Seven identical bolting ends per machine, 2100 a year, join tubes to the frame of a gym machine. Each lies on a flat face 65 to 75 mm wide that has M10 holes 125 mm apart, and carries one welded tube at its middle, except that the centre handle's tube, 25 mm along the bolt line and 50 mm across it, sits 20 mm off the middle along that line. The largest tubes are a 75 × 50 mm beam with its 75 mm along the bolt line, the same tube cut at 20° so that it spans 80 mm, and an upright turned 20° about its axis, whose corners reach 42 mm along the bolt line and 35 mm across it. The hardest-worked one stands upright and holds the seat beam, with 1500 N acting up to 348 mm out from the face.

The seat sets the strength: 1500 N × 348 mm = 522 N m. With the plate bearing under the beam's lower side, 100 mm below the upper bolt, that bolt pulls about 5.2 kN, 25 mm above the beam. That bends a 75 × 6 mm section to about 290 MPa, below the yield of S355 but with a thin margin, so this joint should be load-tested. A 4 mm plate would reach about 650 MPa and yield.

A width of 75 mm just holds the turned upright's corners. Along the bolt line, the washers' inner edges lie 52.5 mm from the middle and the turned upright's corner 42 mm, so a weld bead still fits between them. The length of 165 mm leaves 20 mm beyond each hole centre.

With 2100 a year, one pattern for all seven places pays: a laser-cut rectangle with 5 mm corners and two 11 mm holes, with no left or right hand. It is powder-coated after welding.

The part in OpenSCAD (millimetres):

```openscad
// Flange.

$fn = 96;

WIDE = 75;
TUBE_R = 5;
PLATE_T = 6;
M10_HOLE = 11;
FLANGE_L = 165;
FLANGE_PITCH = 125;

eps = 0.01;

module plate() {
    linear_extrude(PLATE_T)
        offset(r = TUBE_R)
            square([FLANGE_L - 2 * TUBE_R, WIDE - 2 * TUBE_R], center = true);
}

difference() {
    plate();
    for (x = [-FLANGE_PITCH / 2, FLANGE_PITCH / 2])
        translate([x, 0, -eps])
            cylinder(d = M10_HOLE, h = PLATE_T + 2 * eps);
}
```
